Two 8 mm rails carry a camera gimbal under a drone's front tray, each held at two places 60 mm apart. The part to design holds a rail at one of them. Its rubber damping grommet is bought: it fits a 13 mm hole in a panel 5 mm thick, and its flanges are 15 mm across. The tray's flat underside lies 11.5 mm above the rail's axis and has 2.8 mm holes 6.75 mm to each side, for M2.5 screws that reach 4 mm below it. The camera weighs 2.5 kg; with it at the rails' front ends, 47.5 mm ahead of the front places, one place carries about 22 N in hover and 36 N in a hard climb. Yearly need: 2,000. Clear height below is precious.

Loads are small, so the grommet and the two screws set the shape. It is a ring, 5 mm thick to suit the grommet, with a 13 mm bore and a flat top 11.5 mm above the rail's axis.

I mill it from 6061 and anodise it, because metal takes the M2.5 threads directly. In plastic this thin, with 1.25 mm beside each hole, I would want inserts, and there is no room for them.

The outside is 19 mm across. That leaves 3 mm of ring round the bore, which covers the grommet's flange, and 1.5 mm outside each threaded hole; below the rail's axis it takes up only 9.5 mm. The holes are 6 mm deep, enough for the 4 mm of screw, and stop short of the bore. A 0.4 mm chamfer on both edges of the bore lets the rubber slip in without being cut.

The part in OpenSCAD (millimetres):

```openscad
// Rail hanger. The rail runs along z, the tray lies at +y.

$fn = 96;
eps = 0.01;

SHEET = 2;  // plates
LEAD = 0.4;  // lead-in chamfers
TRAY_DROP = 50;
RAIL_DROP = 63.5;
RAIL_HANGER_D = 19;
RAIL_HANGER_THICK = 5;
RAIL_HANGER_BOLT = 6.75;
RAIL_HANGER_TAP = 6;
GROMMET_HOLE = 13;
RAIL_HANGER_HIGH = RAIL_DROP - TRAY_DROP - SHEET;
CORNER_R = 0.5;

module outline() {
    hull() {
        circle(d = RAIL_HANGER_D);
        for (side = [1, -1])
            translate([side * (RAIL_HANGER_D / 2 - CORNER_R), RAIL_HANGER_HIGH - CORNER_R])
                circle(CORNER_R);
    }
}

// Through hole with a lead-in chamfer at both ends
module grommet_hole() {
    r = GROMMET_HOLE / 2;
    rotate_extrude()
        polygon([
            [0, -eps],
            [r + LEAD + eps, -eps],
            [r, LEAD],
            [r, RAIL_HANGER_THICK - LEAD],
            [r + LEAD + eps, RAIL_HANGER_THICK + eps],
            [0, RAIL_HANGER_THICK + eps]
        ]);
}

difference() {
    linear_extrude(RAIL_HANGER_THICK) outline();
    grommet_hole();
    for (side = [1, -1])
        translate([side * RAIL_HANGER_BOLT, RAIL_HANGER_HIGH - RAIL_HANGER_TAP, RAIL_HANGER_THICK / 2])
            rotate([-90, 0, 0])
                cylinder(h = RAIL_HANGER_TAP + eps, d = 2.5);  // M2.5
}
```
